Rain runs in round the six push buttons on a drone's canopy, and it must reach a drain, not the electronics. Please design the seal round one button.

Use the button's upright axis and the top of the metal block under it as datum. The button is 11.5 mm across, moves 5.5 mm up and down, and must not be rubbed or slowed. A 1.5 mm drain hole in the block is centred 5.5 mm from the axis. From 0 to 3 mm up, the seal passes a 16.1 mm hole in a plate. The canopy's underside is 22.6 mm above the block at the axis and slopes 9° down outward; its own hole is 12.5 mm. The canopy is lifted off for service. 900 a year, used outdoors.

A plain tube does this: it stands on the block, seals under the canopy and leaves the button alone. I cut it from NBR rubber tube, so no mould is needed; NBR ages outdoors sooner than EPDM, but the canopy shades it.

The 16 mm outside drops into the 16.1 mm hole and is glued to the plate there, with the tall side toward the middle of the drone. Left loose, it could turn or come away when the canopy is off, and a quarter turn would open a gap of 0.5 to 0.8 mm under the canopy. The 13 mm bore leaves 0.75 mm round the button. It also keeps the drain inside the well, since the drain's far edge is 6.25 mm from the axis and the bore's wall 6.5 mm.

The top is cut at 9° to match the canopy. The height on the axis is 23.6 mm, 1 mm more than the gap, so fitting the canopy squeezes the rubber and closes the joint all round.

CAD program (FreeCAD, mm):

```python
"""Button sleeve. Stands on the hinge block and seals under the canopy, so that rain at a button runs to the block's drain."""

import math
import FreeCAD as App
import Part
from FreeCAD import Vector

FOLD_R = 205
PLATE = 3
LOWER_Z = 422  # underside of the lower plate
FRAME_H = 50  # between the plates
FLOOR_Z = LOWER_Z + PLATE
UPPER_Z = FLOOR_Z + FRAME_H
SEAM_Z = UPPER_Z + PLATE
WALL = 2
SHOULDER_TIP = (220, 30)
SHOULDER_H = 16
SHOULDER_RISE = 9
GASKET_T = 5
CANOPY_Z = SEAM_Z + 0.65 * GASKET_T  # the rim squeezes the foam by 35%
BUTTON_SLEEVE, SLEEVE_SQUEEZE = (13, 16), 1  # a rubber well round each lock button, clear of it


def tan(degrees):
    return math.tan(math.radians(degrees))


def ring(bore, outside, height):
    return Part.makeCylinder(outside / 2, height).cut(Part.makeCylinder(bore / 2, height))


SLEEVE_H = CANOPY_Z + SHOULDER_H - WALL + (SHOULDER_TIP[0] - FOLD_R) * tan(SHOULDER_RISE) + SLEEVE_SQUEEZE - UPPER_Z

reach = BUTTON_SLEEVE[1]  # well past the sleeve on every side
slope = reach * tan(SHOULDER_RISE)
above = Part.Face(Part.makePolygon([
    Vector(-reach, -reach, SLEEVE_H + slope),
    Vector(reach, -reach, SLEEVE_H - slope),
    Vector(reach, -reach, 3 * SLEEVE_H),
    Vector(-reach, -reach, 3 * SLEEVE_H),
    Vector(-reach, -reach, SLEEVE_H + slope),
])).extrude(Vector(0, 2 * reach, 0))

sleeve = ring(*BUTTON_SLEEVE, 2 * SLEEVE_H).cut(above)

result = sleeve
Part.show(result)
```
